Where a 7 mm power cable enters a servo motor, this fitting must seal against water jets, take a 100 N pull and lead six cores to two openings; 30,000 a year are needed. Its seat is a flat 20.8 mm wide, milled 0.5 mm into the motor's body with 2 mm corner radii, and with the cable's axis as datum it runs from -7.4 to 19.9 mm along the motor, with lead openings 8 x 3.5 mm at -1.25 and 7 x 3.6 mm at 15.3, and M2.5 screws at 5.75, 7.5 mm to either side. A 2 mm sponge gasket lies on the seat and works at 1.3 mm; its opening narrows to 4 mm where two housing joints cross the seat, at 3 and 8.5 mm. The cable carries a 7.2 mm ferrule with an 8.6 mm collar at its lower end, and an M11 x 1 cap nut presses a 9.8 mm rubber seal onto the fitting's top, 13 mm above the seat.

It is a small hollow cover with a threaded neck, so it is moulded in glass-filled PBT. The neck comes out plain and the thread is cut afterwards, which avoids an unscrewing or split mould. A 1.5 mm relief groove ends the thread.

The neck's bore is 7.3 mm at the top. It passes the ferrule but not its 8.6 mm collar, which bears on the roof below. The neck stands on this roof, which is 1.4 mm thick and so can shear only round the neck's 9.7 mm root. A pull of 100 N gives 100/(π × 9.7 × 1.4) = 2.3 MPa there.

A skirt 0.8 mm thick and a foot round each screw reach 1.3 mm down to the seat. They stop the screws from crushing the gasket further, and take the screw load directly. The outline's corners are rounded to 1.6 mm, which leaves 0.4 mm to the seat's edge all round. Corners of 0.8 mm would clear the seat's 2 mm corners by only 0.07 mm: a sideways shift of 0.1 mm would stand one on the seat's edge, and the screw holes allow 0.2 mm.

Inside, one room joins the cable to both openings. It narrows between the screws, where bosses press the gasket. The tail over the second opening is 1 mm lower than the front part. Pockets for the screw heads open toward this tail.

The room's walls, the head pockets, the screw holes and the skirt have 1° of draft, as the outside has; without it they would drag on the mould. The screw holes are 2.9 mm wide at the seat and widen toward the heads, so the draft adds nothing to the shift they allow.

The model, in CadQuery:

```python
"""Gland base.

The origin lies on the cable's axis, 1.3 mm above the seat; y runs along the motor toward the second opening, z out of the motor.
The constants give places along the motor from its flange face, and heights from its body's surface, 0.5 mm above the seat.
"""

import math
import cadquery as cq

FRONT_L = 11
FRAME_L = 51.5
REAR_L = 5.5
REAR_Z = FRONT_L + FRAME_L
CLEAR = {2.5: 2.9, 3: 3.4, 4: 4.5}  # clearance holes
GLAND_Z = 59.5
GLAND_W, GLAND_FROM, GLAND_STEP, GLAND_TO = 20, 52.5, 68, 79
GLAND_H, TAIL_H = 6, 5  # above the body
GLAND_WALL, GLAND_RIM, SKIRT_T = 1.4, 2.8, 0.8
GLAND_R = 1.6  # clears the seat's 2 mm corners by 0.4, as the sides do
GASKET_T = 1.3
GASKET_WAIST = 4
GLAND_SUNK = 0.5
GLAND_LIFT, FOOT_D = GASKET_T - GLAND_SUNK, 4.8  # two feet and a skirt all round stand on the seat and set the gasket's squeeze
GLAND_SCREW_X, GLAND_SCREW_Z, GLAND_SCREW_H = 7.5, REAR_Z + REAR_L / 2, 3.5
NECK_D = 11
NECK_BORE = 7.3
NECK_H = 12.5
NECK_RELIEF = 1.5
FERRULE_COLLAR_D = 8.6
FERRULE_PLAY = 0.1
HEAD_ROOM = 5.4


def slope(depth, degrees):
    return depth * math.tan(math.radians(degrees))


def turned(points):
    """A ring about the z axis with this closed outline of (radius, z)."""
    return cq.Workplane("XZ").polyline(points).close().revolve(360, (0, 0, 0), (0, 1, 0))


def chips(contour, air):
    """What a lathe takes off down to this contour, coming from z = air."""
    return turned([*contour, (contour[-1][0], air), (contour[0][0], air)])


def groove(r, z0, z1):
    return turned([(r, z0), (r + 2, z0), (r + 2, z1), (r, z1)])


def gland_plan(start, end, inset=0.0, z=0.0):
    """A stretch of the gland's base between two places along the motor, about the gland's axis."""
    plan = (
        cq.Sketch()
        .rect(GLAND_W - 2 * inset, end - start - 2 * inset)
        .vertices()
        .fillet(GLAND_R if inset < SKIRT_T else GLAND_R - SKIRT_T)
    )
    return cq.Workplane("XY", origin=(0, (start + end) / 2 - GLAND_Z, z)).placeSketch(plan)


NECK_FOOT, NECK_TOP = GLAND_H - GLAND_LIFT, NECK_H - GLAND_LIFT
GLAND_SCREWS = [(side * GLAND_SCREW_X, GLAND_SCREW_Z - GLAND_Z) for side in (-1, 1)]
NECK_CUT = [(NECK_D / 2 - 0.6, NECK_TOP), (NECK_D / 2, NECK_TOP - 0.6), (NECK_D / 2, NECK_FOOT + 0.3)]
NECK_GROOVE = (NECK_D / 2 - 0.65, NECK_FOOT + 0.1, NECK_FOOT + 0.1 + NECK_RELIEF)


def gland_room():
    """The room for the leads under the gland's base."""
    low, high = TAIL_H - GLAND_LIFT - GLAND_WALL, NECK_FOOT - GLAND_WALL
    bosses = (  # bosses that bear on the gasket right up to its waist
        cq.Workplane("XY")
        .pushPoints(GLAND_SCREWS)
        .slot2D(2 * GLAND_SCREW_X - GASKET_WAIST - 0.6, HEAD_ROOM + 2 * GLAND_WALL - 0.2)
        .extrude(high, taper=-1)
    )
    step = gland_plan(GLAND_FROM, GLAND_SCREW_Z - HEAD_ROOM / 2, GLAND_RIM + 0.2, low).extrude(high - low, taper=1)
    collar = FERRULE_COLLAR_D / 2 + FERRULE_PLAY
    return (
        gland_plan(GLAND_FROM, GLAND_TO, GLAND_RIM)
        .extrude(low, taper=1)
        .cut(bosses)
        .union(step)
        .union(cq.Solid.makeCone(collar + slope(high, 1), collar, high))  # seat of the ferrule's collar
    )


def gasket_room():
    """What lies inside the skirt and the two feet of the gland's base; it widens toward the seat."""
    feet = (
        cq.Workplane("XY", origin=(0, 0, -GASKET_T))
        .pushPoints([(1.4 * x, y) for x, y in GLAND_SCREWS])
        .slot2D(0.8 * GLAND_SCREW_X + FOOT_D, FOOT_D)
        .extrude(GASKET_T, taper=-1)
    )
    return gland_plan(GLAND_FROM, GLAND_TO, SKIRT_T).extrude(-GASKET_T, taper=-1).cut(feet)


def gland_base_moulding():
    tail, seat = TAIL_H - GLAND_LIFT, GLAND_SCREW_H - GLAND_LIFT
    upper = gland_plan(GLAND_FROM, GLAND_STEP, slope(GASKET_T + tail, 1), tail).extrude(NECK_FOOT - tail, taper=1)
    neck = cq.Solid.makeCone(NECK_D / 2 + 0.25, NECK_D / 2 + 0.15, NECK_TOP - NECK_FOOT, cq.Vector(0, 0, NECK_FOOT))
    bore = cq.Solid.makeCone(NECK_BORE / 2 + 0.15, NECK_BORE / 2, NECK_TOP)
    pockets = (  # pockets for the screws' heads
        cq.Workplane("XY", origin=(0, 0, seat))
        .pushPoints([(1.4 * x, y) for x, y in GLAND_SCREWS])
        .slot2D(0.8 * GLAND_SCREW_X + HEAD_ROOM, HEAD_ROOM)
        .extrude(NECK_FOOT - seat, taper=-1)
    )
    openings = (  # they are open toward the tail
        cq.Workplane("XY", origin=(0, 0, tail))
        .pushPoints([(x, y + HEAD_ROOM / 2) for x, y in GLAND_SCREWS])
        .rect(HEAD_ROOM, HEAD_ROOM)
        .extrude(GLAND_H, taper=-1)
    )
    base = (
        gland_plan(GLAND_FROM, GLAND_TO, z=-GASKET_T)
        .extrude(GASKET_T + tail, taper=1)  # from the skirt's foot up
        .union(upper)
        .cut(gasket_room())  # leaves skirt and feet
        .cut(gland_room())
        .union(neck)
        .cut(bore)
        .cut(pockets)
        .cut(openings)
    )
    for x, y in GLAND_SCREWS:  # the holes widen toward the heads
        base = base.cut(
            cq.Solid.makeCone(
                CLEAR[2.5] / 2,
                CLEAR[2.5] / 2 + slope(GASKET_T + seat, 1),
                GASKET_T + seat,
                cq.Vector(x, y, -GASKET_T),
            )
        )
    return base


result = (
    gland_base_moulding()
    .cut(chips([*NECK_CUT, (NECK_D, NECK_CUT[-1][1])], 20))  # the thread is cut, not moulded
    .cut(groove(*NECK_GROOVE))
)
```
